- Purpose: drives the rotor gear of a toy quadcopter from a small brushed motor.
- Datum: motor axis and mounting face; distances run down from the face.
- Motor: shaft 1.0 mm across and 5 long, with a knurled end. A nose 2.2 mm wide stands 0.5 mm out of the face.
- Mating wheel: acetal, 76 teeth, module 0.3, 20 degrees, profile shift -0.15, lying from 0.6 to 2.2 mm. Its axis is 13.2 mm away, and the ratio is 6.33.
- Room: the hole under the motor is 6 mm wide, and the housing's floor is at 5.4 mm.
- Peak duty: 1.15 mN m at 38,600 rpm, dry, warm from the motor.
- Fitted with a hand press; 400,000 a year.

Twelve teeth follow from the ratio. At 20 degrees an unshifted gear with so few teeth is undercut: the least shift that avoids it is 1 - 12/17 = 0.29. I take +0.3, which also thickens the roots.

Nylon runs well against the acetal wheel, better than a second acetal gear would, and it stands the warmth of the shaft. The bore is 0.94 mm, a grip of 0.06 mm on the shaft, and the knurl bites into it. About 1 mm of plastic remains between bore and tooth root.

The wheel needs only 1.6 mm of face. I make the pinion 2.5 mm long, so that the press fit has more length, and let the extra hang below the wheel. Its top stays 0.1 mm clear of the motor's nose. A weld line beside a press fit would be the first place to split, so a ring gate on the end face feeds the mould all round the bore.

The part in CadQuery (millimetres):

```python
"""Pinion. z = 0 is its lower end, 3.1 mm below the motor's face; z runs up toward the motor."""

import math
import cadquery as cq

PINION_GRIP = 0.06
MODULE = 0.3
PINION_TEETH = 12
PRESSURE_ANGLE = 20
PINION_SHIFT = 0.3
PINION_THINNING = 0.03
DEDENDUM = 1.4
PINION_W = 2.5
MOTOR_SHAFT_D = 1


def turned(points):
    """A solid turned about z from its (radius, height) corners."""
    return cq.Workplane("XZ").polyline(points).close().revolve(360, (0, 0, 0), (0, 1, 0))


def bore(d, floor, mouth, lead=0.3):
    """A straight seat along z, with a lead-in at its mouth."""
    back = math.copysign(lead, floor - mouth)
    return turned([(0, floor), (d / 2, floor), (d / 2, mouth + back), (d / 2 + lead * 0.6, mouth), (0, mouth)])


def tooth_outline(teeth, shift, thinning):
    """An involute spur gear's outline, with a tooth on +x."""
    pressure = math.radians(PRESSURE_ANGLE)
    pitch = MODULE * teeth / 2
    base, tip, root = pitch * math.cos(pressure), pitch + MODULE * (1 + shift), pitch - MODULE * (DEDENDUM - shift)
    low = max(base, root)
    involute = lambda a: math.tan(a) - a
    half = lambda r: (math.pi / 2 + 2 * shift * math.tan(pressure) - thinning / MODULE) / teeth + involute(pressure) - involute(math.acos(base / max(r, base)))

    def point(r, k, side):
        angle = 2 * math.pi * k / teeth + side * half(r)
        return (r * math.cos(angle), r * math.sin(angle))

    outline = cq.Workplane("XY")
    for k in range(teeth):
        start = point(root, k, -1)
        outline = outline.lineTo(*start) if k else outline.moveTo(*start)
        if root < low:
            outline = outline.lineTo(*point(low, k, -1))
        outline = (
            outline.threePointArc(point((low + tip) / 2, k, -1), point(tip, k, -1))
            .lineTo(*point(tip, k, 1))
            .threePointArc(point((low + tip) / 2, k, 1), point(low, k, 1))
        )
        if root < low:
            outline = outline.lineTo(*point(root, k, 1))
    return outline.close()


pinion = (
    tooth_outline(PINION_TEETH, PINION_SHIFT, PINION_THINNING)
    .extrude(PINION_W)
    .cut(bore(MOTOR_SHAFT_D - PINION_GRIP, 0, PINION_W))
)

result = pinion
```
